- Beam-side half of a downward-open magnet track section in a linear motor.
- Measure y from the slot's middle plane (beam at +y), z from the track's underside, x from the section's middle.
- Beam: flat seat at y = 8, with a lip 38.1 mm up.
- Outer half: joint at y = 4, above z 29. Its M3 screws arrive at x ±16, ±48, ±72; further M3 screws pass on into the beam at x 0, ±32, ±64. All are at z 33.5.
- Two 3 mm dowels run from the outer half through this one into the beam at x ±56, z 33.5; their spacing varies by up to 0.04 mm.
- Twenty magnets of 7 × 25 × 3 mm, 8 mm pitch, centred at z 12.7, inner faces at y 2.4.
- The halves pull together with 300 N; a screw jig must grip this half and let them close slowly.
- Sections stand 160 mm apart. Quantity: 600 a year.

The space between joint and beam leaves a 4 mm back, and the magnets leave a 2.6 mm cheek. Milled S235 carries the flux, and nickel plating protects it. Level with the magnets' upper ends the 300 N pull gives 21 MPa in the cheek (300 × 12.5 over a section modulus of 180 mm³).

The 4 mm back is thick enough to thread right through, so the six joining screws need no nuts. The five beam screws get 3.4 mm clearance holes. Two M4 threads at x ±40 take the jig that holds the half against the magnets.

One dowel hole is round. The other is a slot 4 mm long and 3.03 mm wide, which takes up the spacing error and still stops the section turning.

Ribs 0.5 mm high and a ledge seat the magnets. They are cut in the same set-up as the joint face, and the beam face follows. The piece is 38 mm high and slips under the lip with 0.1 mm to spare.

CAD program (FreeCAD, mm):

```python
"""Inner yoke, drawn in its place on the beam: the slot's middle plane is y = -23, and the track's underside is z = 26."""

import FreeCAD as App
import Part
from FreeCAD import Vector

RIGHT = Vector(1, 0, 0)
FAR = Vector(0, 1, 0)
CLEARANCE = {2.5: 2.7, 3: 3.4, 4: 4.5, 5: 5.5}
LEAD_IN = 0.3
DOWEL_PLAY = (1, 0.03)  # along and across a dowel's slot: the first dowel of a pair locates, and the second, in the slot, only clocks
RAIL_SEAT = 64
SECTION = 160
SEAM = 0.5
TRACK_SEAT = -15
TRACK_H = 38
TRACK_TOP = RAIL_SEAT
TRACK_BOTTOM = TRACK_TOP - TRACK_H
CHEEK, BACK, INNER_W = 2.6, 9, 4  # the yokes' cheeks, their closed back, and the inner yoke's share of it
SLOT_TOP, YOKE_SPLIT, TRACK_SCREW_Z = TRACK_TOP - BACK, TRACK_SEAT - INNER_W, TRACK_TOP - BACK / 2
YOKE_SCREW_X = (-72, -48, -16, 16, 48, 72)
MOUNT_X = tuple(32 * k for k in range(-2, 3))
POLE, MAGNET, MAGNET_Z = 8, (7, 3, 25), 38.7  # pole pitch and magnets: neighbours alternate, and north faces south across the gap
MAGNET_X = [POLE * (k + 0.5) - SECTION / 2 for k in range(SECTION // POLE)]
SEAT_W, RIB_H, RIB_TOP, SEAT_TOP = MAGNET[0] + 0.1, 0.5, 45, MAGNET_Z + MAGNET[2] / 2  # each magnet lies between ribs and against a ledge
TRACK_DOWEL_X = (-56, 56)
JACKING_X = (-40, 40)  # M4 in the inner yoke, for the jig that closes a section


def slab(x, y, z):
    """A box between the given pairs of coordinates."""
    return Part.makeBox(abs(x[1] - x[0]), abs(y[1] - y[0]), abs(z[1] - z[0]), Vector(min(x), min(y), min(z)))


def about(middle, size):
    return middle - size / 2, middle + size / 2


def half_section(x, d):
    """The upper half section, at x, of a hole through the back with a lead-in."""
    r = d / 2
    profile = [(0, 0), (INNER_W, 0), (INNER_W, r), (LEAD_IN, r), (0, r + LEAD_IN)]
    points = [Vector(x, YOKE_SPLIT + depth, TRACK_SCREW_Z + h) for depth, h in profile]
    return Part.Face(Part.makePolygon(points + points[:1]))


def hole(x, d):
    """A round hole through the back, with a lead-in."""
    return half_section(x, d).revolve(Vector(x, YOKE_SPLIT, TRACK_SCREW_Z), FAR, 360)


def slotted(x, d=3):
    """A dowel slot through the back; it is long on the line of its pair of dowels."""
    length, width = (d + play for play in DOWEL_PLAY)
    left, right = about(x, length - width)
    end = half_section(right, width).revolve(Vector(right, YOKE_SPLIT, TRACK_SCREW_Z), FAR, 180)
    middle = half_section(left, width).extrude(RIGHT * (right - left))
    centre = Vector(x, YOKE_SPLIT, TRACK_SCREW_Z)
    return end.multiFuse([middle, end.rotated(centre, FAR, 180), middle.rotated(centre, FAR, 180)]).removeSplitter()


def magnet_seats(cheek, way):
    """Ribs between the magnets and a ledge above them, on the cheek's face at that y."""
    high = (cheek, cheek + way * RIB_H)
    ledge = slab(about(0, SECTION - SEAM), high, (SEAT_TOP, SLOT_TOP))
    ribs = [slab(about(x + POLE / 2, POLE - SEAT_W), high, (TRACK_BOTTOM, RIB_TOP)) for x in MAGNET_X[:-1]]
    return [ledge] + ribs


start = -(SECTION - SEAM) / 2
profile = [(TRACK_SEAT - CHEEK, TRACK_BOTTOM), (TRACK_SEAT, TRACK_BOTTOM), (TRACK_SEAT, TRACK_TOP), (YOKE_SPLIT, TRACK_TOP),
           (YOKE_SPLIT, SLOT_TOP), (TRACK_SEAT - CHEEK, SLOT_TOP)]
points = [Vector(start, y, z) for y, z in profile]
yoke = Part.Face(Part.makePolygon(points + points[:1])).extrude(RIGHT * (SECTION - SEAM))
yoke = yoke.multiFuse(magnet_seats(TRACK_SEAT - CHEEK, -1)).removeSplitter()

tools = []
for places, d in ((YOKE_SCREW_X, 3), (JACKING_X, 4)):
    tools += [hole(x, d) for x in places]
tools.append(hole(TRACK_DOWEL_X[0], 3))
tools.append(slotted(TRACK_DOWEL_X[1]))
tools += [Part.makeCylinder(CLEARANCE[3] / 2, INNER_W, Vector(x, YOKE_SPLIT, TRACK_SCREW_Z), FAR) for x in MOUNT_X]

result = yoke.cut(tools)
Part.show(result)
```
